- Compound gear, last but one in the gearboxes of a robot vacuum's wheels and side brushes. It steps down twice by 12:40; 240,000 a year.
- It turns on a fixed 2 mm steel pin. Datum: the motor's face, z along the pin. Thrust bosses, 3.4 mm across, at z 2.45 and 13.35.
- Driven by a nylon pinion: 12 teeth, module 0.6, 20°, profile shift +0.3, 15.6 mm away, up to z 8.
- Drives a nylon gear: 40 teeth, module 0.6, shift -0.3, z 8 to 12.6, also 15.6 mm away.
- The driven gear's peak torque is 0.5 N m when a wheel jams, 0.15 N m in normal work.
- Greased once for life, quiet enough for a living room.

Both mates are nylon, so this gear is acetal: the unlike pair wears less than acetal on acetal. Moulding makes wheel and pinion in one piece, true to each other.

The 40-tooth wheel lies at z 3 to 7.2, the 12-tooth pinion from there to 13.2, so it covers the driven gear's whole face. Twelve teeth at 20° would be undercut; a shift of +0.3 avoids that and thickens the roots. The wheel takes -0.3 to suit its own mate, which keeps both centres at 15.6 mm.

At 0.5 N m the pinion's tooth carries 500 / 12 = 42 N. Over 4.6 mm of face that is roughly 50 MPa at the root: bearable in a brief stall, to be tested. Normal work gives under a third. Both figures count on rounded roots. A corner left sharp, about 0.05 mm in the mould, would raise the stress there by roughly half, and acetal cracks first at such a notch. So every tooth root has a radius of 0.2 mm; the mates' tips stay 0.15 mm off the root and clear it.

Recesses on both sides leave a 1.8 mm web, so the thick rim and hub don't pull the wheel out of true. The bore is 2.15 mm, and the ends stand 0.15 mm off each boss.

CAD program (build123d, mm):

```python
"""Third gear."""

import math
from build123d import *

DRAFT = 1
PIN = 2
SIDES = (1, -1)  # the two flanks of a tooth
CENTRE = [(0, 0)]


def polar(radius, angle, start=(0, 0)):
    return start[0] + radius * math.cos(math.radians(angle)), start[1] + radius * math.sin(math.radians(angle))


STAGES = ((0.6, 12, 40), (0.6, 12, 40), (0.5, 14, 38), (0.5, 14, 28))  # module, pinion, wheel; from the axle back
SHIFT, BACKLASH, PRESSURE_ANGLE = 0.3, 0.06, 20
ROOT_R = 0.2  # at the foot of each flank, since acetal cracks from sharp corners
CASE_FLOOR = 2
CASE_TOP = 14
LOW_FACE = (3, 7.2)
GEAR_FOOT = 2.6
GEAR_TOP = 13.2


def disc(d, at=(0, 0)):
    with BuildSketch(mode=Mode.PRIVATE) as sketch:
        with Locations(at):
            Circle(d / 2)
    return sketch.face()


def closed(edges):
    face = Face(Wire(edges))
    return face if face.normal_at().Z > 0 else -face


def teeth(module, count, shift):
    """An involute spur gear with a tooth on +x."""
    pitch, alpha = module * count / 2, math.radians(PRESSURE_ANGLE)
    base, tip, root = pitch * math.cos(alpha), pitch + module * (1 + shift), pitch - module * (1.25 - shift)
    involute = lambda a: math.tan(a) - a
    thick = module * (math.pi / 2 + 2 * shift * math.tan(alpha)) - BACKLASH
    half = lambda r: math.degrees(thick / (2 * pitch) + involute(alpha) - involute(math.acos(min(base / r, 1))))
    start = base if base > root + 0.1 else root
    edges = []
    for k in range(count):
        angle = 360 * k / count
        for way in SIDES:
            edges.append(Edge.make_three_point_arc(*(polar(r, angle + way * half(r)) for r in (start, (start + tip) / 2, tip))))
            if start > root:
                edges.append(Edge.make_line(polar(root, angle + way * half(start)), polar(start, angle + way * half(start))))
        edges.append(Edge.make_line(polar(tip, angle - half(tip)), polar(tip, angle + half(tip))))
        edges.append(Edge.make_line(polar(root, angle + half(start)), polar(root, angle + 360 / count - half(start))))
    outline = closed(edges)
    return outline.fillet_2d(ROOT_R, [corner for corner in outline.vertices() if math.hypot(corner.X, corner.Y) < root + 0.05])


def drafted(outline, z0, z1, draft=DRAFT):
    """The outline at z0, drawn to z1 and narrowing on the way; a negative draft widens it."""
    solid = Solid.extrude(Pos(0, 0, z0) * outline.face(), (0, 0, z1 - z0))
    sides = [face for face in solid.faces() if abs(face.normal_at().Z) < 0.5]
    return solid.draft(sides, Plane((0, 0, z0), z_dir=(0, 0, z1 - z0)), draft) if draft else solid


def cones(points, d, z0, z1, draft=DRAFT):
    return [drafted(disc(d, at), z0, z1, draft) for at in points]


def spun(*profile):
    """A profile of (radius, z) turned about the z axis."""
    return Solid.revolve(Face(Wire.make_polygon([(r, 0, z) for r, z in profile])), 360, Axis.Z)


def prism(outlines, z0, z1, draft=DRAFT, mode=Mode.ADD):
    add([drafted(outline, z0, z1, draft) for outline in (outlines if isinstance(outlines, list) else outlines.faces())], mode=mode)


def pocket(outlines, z0, z1, draft=DRAFT):
    prism(outlines, z0, z1, draft, Mode.SUBTRACT)


def post(points, d, z0, z1, draft=DRAFT):
    add(cones(points, d, z0, z1, draft))


def bore(points, d, z0, z1, lead=0):
    """Straight holes from z0 to z1, with a lead-in at z0."""
    r, way = d / 2, math.copysign(1, z1 - z0)
    mouth = [(r + lead, z0), (r, z0 + way * lead)] if lead else [(r, z0)]
    add([Pos(*at) * spun((0, z0), *mouth, (r, z1), (0, z1)) for at in points], mode=Mode.SUBTRACT)


wheel_stage = STAGES[1]
wheel_face = LOW_FACE
pinion_stage = STAGES[0]
pinion_face = (LOW_FACE[1], GEAR_TOP)

(module, _, count), (small_module, small_count, _) = wheel_stage, pinion_stage
low, high = wheel_face
with BuildPart() as part:
    prism(teeth(module, count, -SHIFT), low, high, 0)
    inner = small_module * (small_count + 3) + 0.6
    rim = module * (count - 3.1) - 3
    if rim > inner + 3:
        for start, end in ((low, low + 1.2), (high, high - 1.2)):
            pocket(disc(rim) - disc(inner), start, end, 0)
    prism(teeth(small_module, small_count, SHIFT), *pinion_face, 0)
    post(CENTRE, 4.4, GEAR_FOOT, GEAR_TOP, 0)
    bore(CENTRE, PIN + 0.15, CASE_FLOOR, CASE_TOP)

result = part.part
```
